Two of these stand face to face on the base of a wafer prealigner and carry its deck. Datum: middle of the foot, z up, y toward the unit's middle; sizes in mm.
- Base: M6 screws from below at x ±42.5, reaching 12.4 in; 4 mm pins, 5 high, at x ±25.
- Deck, underside at z 100: M5 screws from above at x ±42.5, reaching 9.2 in. One 4 mm pin locates it, at x -25 on one support and x +25 on the other.
- Covers lie against y -6, with M3 screws at x ±45, z 28 and 76. Their slanted faces limit the length to x ±58.
- On one support only, an optical sensor lies against y 6, with M3 screws at x ±12.7, z 91. Its cable clip needs an M3 thread at x 45, z 76.
- Lifting the 4.5 kg unit puts at most 30 N on each. Weight counts.
- The deck, with the masks on it, and the covers are earthed to the base through the supports, by their screws and by bare seats.
- 120 a year, for a cleanroom.

Covers and sensor fix the two faces 12 mm apart, and the deck fixes the height at 100. The support is therefore a plain block, 104 mm long, milled from 6061-T6 and hard anodised. Its threads, pin holes, foot and top are masked and stay bare: the coat insulates, and 0.05 mm of it would close a 4.03 mm pin hole to 3.98.

The outer edges and the pocket's rim have a 0.5 mm chamfer: on sharp ones a hard coat chips and sheds particles.

All its holes are symmetrical about the middle. One piece then serves both places, turned half round, with a pin hole ready at either end of the top.

Strength hardly matters at 30 N, so a pocket of 70 x 58 mm, 8 deep, takes out 32,000 mm³ x 0.0027 = 87 g and leaves a 4 mm web. It ends at z 71, so the sensor's threads at z 91 have the full thickness behind them. Its 7 mm corner radii suit an ordinary end mill.

The cover threads run right through, and the cable clip uses the inner end of one. Foot holes for the pins are 0.03 mm over size, so the support lifts off; those on top are 0.02 under and grip.

The model, in CadQuery:

```python
"""Side support. Its pocketed face, +y, looks into the body."""

import cadquery as cq

EDGE = 0.5  # chamfer, on which the hard coat doesn't chip
DRILL_POINT = 0.3  # length of a 118 degree point, in diameters
PITCH = {2: 0.4, 2.5: 0.45, 3: 0.5, 4: 0.7, 5: 0.8, 6: 1}
SCREWS = {
    "Base screw": ("ISO4762", 6, 16),
    "Deck screw": ("ISO4762", 5, 12),
    "Fence screw": ("ISO4762", 2, 10),
    "Post screw": ("ISO7380", 4, 16),
    "Cover screw": ("ISO7380", 3, 8),
    "Housing screw": ("ISO4762", 4, 10),
    "Bearing cap screw": ("ISO4762", 2.5, 8),
    "Motor screw": ("ISO4762", 3, 30),
    "Encoder screw": ("ISO4762", 2.5, 6),
    "Chuck screw": ("ISO4762", 3, 10),
    "Frame screw": ("ISO4762", 4, 16),
    "Optics board screw": ("ISO4762", 2, 5),
    "Sensor cover screw": ("ISO7380", 2.5, 6),
    "Presence screw": ("ISO4762", 3, 16),
    "Nest sensor screw": ("ISO4762", 2, 8),
    "Pad screw": ("ISO4762", 3, 12),
    "Manifold screw": ("ISO4762", 3, 10),
    "Valve screw": ("ISO4762", 2.5, 16),
    "Switch screw": ("ISO4762", 2.5, 20),
    "Controller screw": ("ISO4762", 3, 6),
    "Clip screw": ("ISO4762", 3, 6),
    "Tie post screw": ("ISO4762", 3, 10),
    "Earthing screw": ("ISO4762", 3, 5),
}
THREAD_DEPTH = {  # of blind holes
    "Base screw": 14, "Deck screw": 11, "Fence screw": 5, "Post screw": 9.5, "Bearing cap screw": 6, "Motor screw": 7, "Chuck screw": 6.5,
    "Optics board screw": 4, "Sensor cover screw": 5.5, "Presence screw": 6.5, "Manifold screw": 6.5, "Valve screw": 5, "Earthing screw": 5.5,
    "Nest sensor screw": 5.5, "Switch screw": 5, "Clip screw": 5.5, "Tie post screw": 6.5,
}
FRAME_DOWEL = (4, 10)  # diameter, length
DOWEL_TIGHT, DOWEL_FREE, DOWEL_ROOM = -0.02, 0.03, 0.8  # reamed under and over size; room behind the pin
REAM_STOCK, REAM_RUN_OUT = 0.2, 0.6  # the drill under a reamer is so much smaller and deeper
BASE_T = 10
SUPPORT_SCREW_PITCH = 85
SUPPORT_L, SUPPORT_T, SUPPORT_H = 104, 12, 100
SUPPORT_POCKET = (70, 58, 8)  # length, height, depth
SUPPORT_POCKET_Z, SUPPORT_POCKET_R = 42, 7
SUPPORT_DOWEL_PITCH = 50
COVER_SCREW_X = 45
COVER_SCREW_Z = (38, 86)
DECK_Z = BASE_T + SUPPORT_H
PRESENCE_HOLE_BACK, PRESENCE_HOLE_PITCH = 14, 25.4
PRESENCE_POCKET = (54, 15, 6.4)
GASKET = (30, 14, 2)
GASKET_SQUEEZE = 0.6
GASKET_Z = DECK_Z + PRESENCE_POCKET[2] - GASKET[2]
PRESENCE_Z = GASKET_Z + GASKET_SQUEEZE  # the optical sensor's lens; like DECK_Z and COVER_SCREW_Z, from the underside of the base


def stepped_hole(d, depth, drill, drill_depth):
    """A hole down from the origin, with the pointed end of its drill below."""
    return (
        cq.Workplane("XZ")
        .polyline([
            (0, 0),
            (d / 2, 0),
            (d / 2, -depth),
            (drill / 2, -depth),
            (drill / 2, -drill_depth),
            (0, -drill_depth - DRILL_POINT * drill),
        ])
        .close()
        .revolve(360, (0, 0, 0), (0, 1, 0))
        .val()
    )


def tapped_hole(m, depth):
    return stepped_hole(m, depth, m - PITCH[m], depth + 3 * PITCH[m])


def screw_hole(name):
    return tapped_hole(SCREWS[name][1], THREAD_DEPTH[name])


def dowel_hole(dowel, fit):
    depth = dowel[1] / 2 + DOWEL_ROOM
    return stepped_hole(dowel[0] + fit, depth, dowel[0] - REAM_STOCK, depth + REAM_RUN_OUT)


def holes(face, points, hole):
    return face.pushPoints(points).eachpoint(lambda loc: hole.moved(loc), True)


SUPPORT_ENDS = [(-SUPPORT_SCREW_PITCH / 2, 0), (SUPPORT_SCREW_PITCH / 2, 0)]
SUPPORT_DOWEL_HOLES = [(-SUPPORT_DOWEL_PITCH / 2, 0), (SUPPORT_DOWEL_PITCH / 2, 0)]
PRESENCE_SCREW_X = (-PRESENCE_HOLE_PITCH / 2, PRESENCE_HOLE_PITCH / 2)
SUPPORT_COVER_HOLES = [(x, z - BASE_T) for x in (-COVER_SCREW_X, COVER_SCREW_X) for z in COVER_SCREW_Z]
SUPPORT_SENSOR_HOLES = [(PRESENCE_Z - PRESENCE_HOLE_BACK - BASE_T, x) for x in PRESENCE_SCREW_X]

bottom = cq.Workplane(cq.Plane(origin=(0, 0, 0), xDir=(1, 0, 0), normal=(0, 0, -1)))
top = cq.Workplane("XY", origin=(0, 0, SUPPORT_H))
inside = cq.Workplane("ZX", origin=(0, SUPPORT_T / 2, 0))
outside = cq.Workplane("XZ", origin=(0, -SUPPORT_T / 2, 0))

pocket = (
    inside.center(SUPPORT_POCKET_Z, 0)
    .rect(SUPPORT_POCKET[1], SUPPORT_POCKET[0])
    .extrude(-SUPPORT_POCKET[2])
    .edges("|Y")
    .fillet(SUPPORT_POCKET_R)
)

support = (
    cq.Workplane("XY")
    .box(SUPPORT_L, SUPPORT_T, SUPPORT_H, centered=(True, True, False))
    .cut(pocket)
    .faces("<X or >X or <Y or >Y or <Z or >Z")  # bounded by the outer edges and the pocket's rim
    .edges()
    .chamfer(EDGE)
    .cut(holes(bottom, SUPPORT_ENDS, screw_hole("Base screw")))
    .cut(holes(top, SUPPORT_ENDS, screw_hole("Deck screw")))
    .cut(holes(bottom, SUPPORT_DOWEL_HOLES, dowel_hole(FRAME_DOWEL, DOWEL_FREE)))
    .cut(holes(top, SUPPORT_DOWEL_HOLES, dowel_hole(FRAME_DOWEL, DOWEL_TIGHT)))
    .cut(outside.pushPoints(SUPPORT_COVER_HOLES).circle(3 / 2).extrude(-SUPPORT_T))
    .cut(holes(inside, SUPPORT_SENSOR_HOLES, screw_hole("Presence screw")))
)

result = support
```
